- Job: fills an opening in the side wall of a round floor robot and carries its main switch and charging socket. Neither may stand out from the wall.
- Datum: the robot's upright axis and the floor.
- Shell: outer radius 162.5 mm, wall 3.2 mm. The opening is 26.1 mm wide at height 24.5, narrows to 25.4 at 55.7, and is open at the foot. The shell is lowered on after the panel is in place.
- Chassis: deck top at 28.2, edge at radius 158.8. A notch in the edge, 25.6 mm wide and cut in to radius 152.6, takes the foot of the panel. Two upright ribs, from the deck to height 38, end at radius 157.0, about 14 mm to each side of the panel's middle.
- Switch: cut-out 13.5 × 8.5, bezel 15 × 10.5, centre at height 48. It snaps into a wall 1.8 mm thick.
- Socket: M8 thread, centre at height 35.3, nut 13 mm across flats behind.
- Load: finger and plug, about 20 N inward.
- 50,000 a year.

The switch and the socket have to stay inside a round wall, so the panel is a small box sunk into it. The box floor lies at radius 154.8, about 7.4 mm below the outer surface at the middle. It is 1.8 mm thick because the switch's snap needs that.

The face follows the shell's curve and is 25 mm wide, which leaves about half a millimetre on each side at the foot. A flange 1.6 mm thick reaches 3 mm past the face at both sides and the top, behind the shell's wall. The shell's wall stops it going outward and the chassis ribs stop it going inward, so the push of a plug runs straight into the ribs and no screw is needed. The switch lies above the ribs, so a push on it also levers the foot of the flange against the shell.

The switch hole and an 8.2 mm socket hole lie one above the other. Turned downward, a corner of the nut reaches height 27.8 and strikes the deck behind the notch by 0.4 mm, so that the panel does not seat. A rib on the back of the box floor therefore keeps the nut with a flat at the top, and so with one at the bottom, which clears the deck by 0.6 mm. The rib's underside lies at height 42.0, 0.2 mm above the nut. A nut reaches as far down as up, so one that turns within this play still clears the deck by 0.4 mm.

The rib is 1.1 mm thick, so that it hardly marks the floor's face, and clears the switch body by 0.8 mm. It stands only 2 mm high, half the nut's thickness. A thin spanner holds the nut behind it while the socket is turned tight from the front, so the rib sets the nut but doesn't take the torque.

It is injection moulded in PC-ABS, which is tough enough for the snap and the plug. The recess and both holes draw straight outward and the nut's rib straight inward, so the tool needs no slide.

The part in CadQuery (millimetres):

```python
"""Switch panel."""

import cadquery as cq

DRAFT = 0.6  # degrees, on the edges of the face
WALL = 3.2
BODY_R = 162.5
SEAM_Z = 25.5  # between bottom cover and top shell
DECK_TOP = 28.2
DECK_R = BODY_R - WALL - 0.5
TOP_Z = 83.5
TOP_R = 161.8
SWITCH_HALF = 12.5
SWITCH_TOP = 55.5
SWITCH_FACE = 154.8
ROCKER_Z, JACK_Z = 48, 35.3
PANEL_LAP, PANEL_R = 3, DECK_R - 1.7  # flanges of the panels behind the shell's wall


def turned(*section):
    """A section of corners (radius, height) swept about an upright axis, 30 degrees to each side of +x."""
    return (
        cq.Workplane("XZ")
        .polyline(section)
        .close()
        .revolve(60, (0, 0), (0, 1))
        .rotate((0, 0, 0), (0, 0, 1), -30)
    )


def wall_r(z):
    """Radius of the top shell's outer wall."""
    return BODY_R - (BODY_R - TOP_R) * (z - SEAM_Z) / (TOP_Z - SEAM_Z)


foot, lap = SEAM_Z + 0.1, DECK_TOP + 0.1
height, middle = SWITCH_TOP - foot, (SWITCH_TOP + foot) / 2

# A piece of the shell's wall about +x, with a flange that laps behind it
outline = (
    cq.Workplane("YZ", origin=(152, 0, middle))
    .rect(2 * SWITCH_HALF, height)
    .extrude(18, taper=DRAFT)
)
face = turned(
    (wall_r(foot) - WALL - 0.1, foot),
    (wall_r(foot), foot),
    (wall_r(SWITCH_TOP), SWITCH_TOP),
    (wall_r(SWITCH_TOP) - WALL - 0.9, SWITCH_TOP),
    (wall_r(lap) - WALL - 0.9, lap),
    (wall_r(foot) - WALL - 0.1, lap),
).intersect(outline)
flange = turned(
    (PANEL_R, lap),
    (DECK_R - 0.1, lap),
    (DECK_R - 0.1, SWITCH_TOP + PANEL_LAP),
    (PANEL_R, SWITCH_TOP + PANEL_LAP),
).intersect(
    cq.Workplane("XY", origin=(155, 0, 45)).box(30, 2 * (SWITCH_HALF + PANEL_LAP), 90)
)

tray = (
    cq.Workplane("ZY", origin=(160, 0, middle))
    .rect(height - 0.2, 2 * (SWITCH_HALF - 0.1))
    .extrude(160 - (SWITCH_FACE - 1.8), taper=1)
)
# keeps a flat of the socket's nut, 13 across, at the top and bottom, clear of the deck
nut_stop = (
    cq.Workplane("ZY", origin=(SWITCH_FACE - 1, 0, JACK_Z + 7.25))
    .rect(1.1, 10)
    .extrude(2.8, taper=DRAFT)
)
recess = (
    cq.Workplane("ZY", origin=(163, 0, middle))
    .placeSketch(
        cq.Sketch().rect(height - 2.8, 2 * (SWITCH_HALF - 1.4)).vertices().fillet(1)
    )
    .extrude(163 - SWITCH_FACE, taper=1)
)

# cut-out of the 15 x 10.5 rocker switch
rocker = cq.Workplane("YZ", origin=(150, 0, ROCKER_Z)).rect(13.5, 8.5).extrude(10)
# M8 of the 5.5 x 2.1 charging socket
jack = cq.Workplane("YZ", origin=(150, 0, JACK_Z)).circle(4.1).extrude(10)

result = (
    face.union(flange)
    .union(tray)
    .union(nut_stop)
    .cut(recess)
    .cut(rocker)
    .cut(jack)
)
```
